Two 8 mm cable bundles run into the rear end of a hollow steel spindle and wind round a 60 mm pipe inside it as the spindle turns ±200°. They must not chafe on the spindle's edge. Design the lining for that mouth.

From the spindle's end face, the bore is 86 mm for 6.8 mm, then a groove of 87 mm down to 10 mm deep, then 84 mm onward. The end face is 90 mm across. The lining must stay in place from 0 to 45 °C, with only the cables' light drag on it, and must go in by hand pressure after the spindle is installed. 300 a year.

Cables slide on this edge all day, so it is acetal, which is slippery and needs no grease. It is a plain ring, turned from tube; 300 a year don't call for a mould.

The 83.6 mm bore stands 0.2 mm proud of the spindle's, so the cables never meet the steel step behind it. They still have 11.8 mm beside the pipe. The mouth is rounded to 1.7 mm on a 5 mm collar that covers the end face.

The 86.1 mm spigot is a light press fit at room temperature. Over 20 K of cooling acetal shrinks by about 86 × 0.0001 × 20 = 0.17 mm, more than that 0.1 mm, and the fit is lost. A barb of 86.8 mm therefore snaps into the groove. Its 1.5 mm cone leads it in, and the ring is squeezed by only 0.9% on the way.

CAD program (OpenSCAD, mm):

```openscad
// Spindle bush. z = 0 is the collar's rounded outer face; the spindle's end face lies at z = 5, and z points into the spindle.

$fn = 360;

SPINDLE_BORE = 84;

// The seat of an acetal bush. Acetal shrinks away from metal in the cold, so a barb on the bush snaps into a groove at the seat's foot
diameter = 86;
barb = 0.4;
catch = 7;  // from the collar to the barb

// The bush
collar = 91;
height = 5;
spigot = 9.5;
bore = SPINDLE_BORE - 0.4;
nose = 1.7;  // the wrist motors' cables slide over it
chamfer = 0.3;
flare = 1.5;  // length of the cone behind the barb

length = height + spigot;

function arc(centre, r, start, end, steps = 24) =
    [for (i = [0:steps]) let (a = start + (end - start) * i / steps) centre + r * [cos(a), sin(a)]];

// (radius, z), to revolve about z
module half_section() {
    polygon(concat(
        // Rounded edges on z = 0
        arc([bore / 2 + nose, nose], nose, 180, 270),
        arc([collar / 2 - nose, nose], nose, 270, 360),
        [
            // Collar
            [collar / 2, height - chamfer],
            [collar / 2 - chamfer, height],
            // Spigot, up to the barb
            [diameter / 2 + 0.05, height],
            [diameter / 2 + 0.05, height + catch],
            // Barb
            [diameter / 2 + barb, height + catch],
            [diameter / 2 + barb, height + catch + 0.5],
            [diameter / 2, height + catch + 0.5 + flare],
            // Lead-ins at the spigot's end
            [diameter / 2, length - chamfer],
            [diameter / 2 - chamfer, length],
            [bore / 2 + chamfer, length],
            [bore / 2, length - chamfer]
        ]
    ));
}

rotate_extrude() half_section();
```
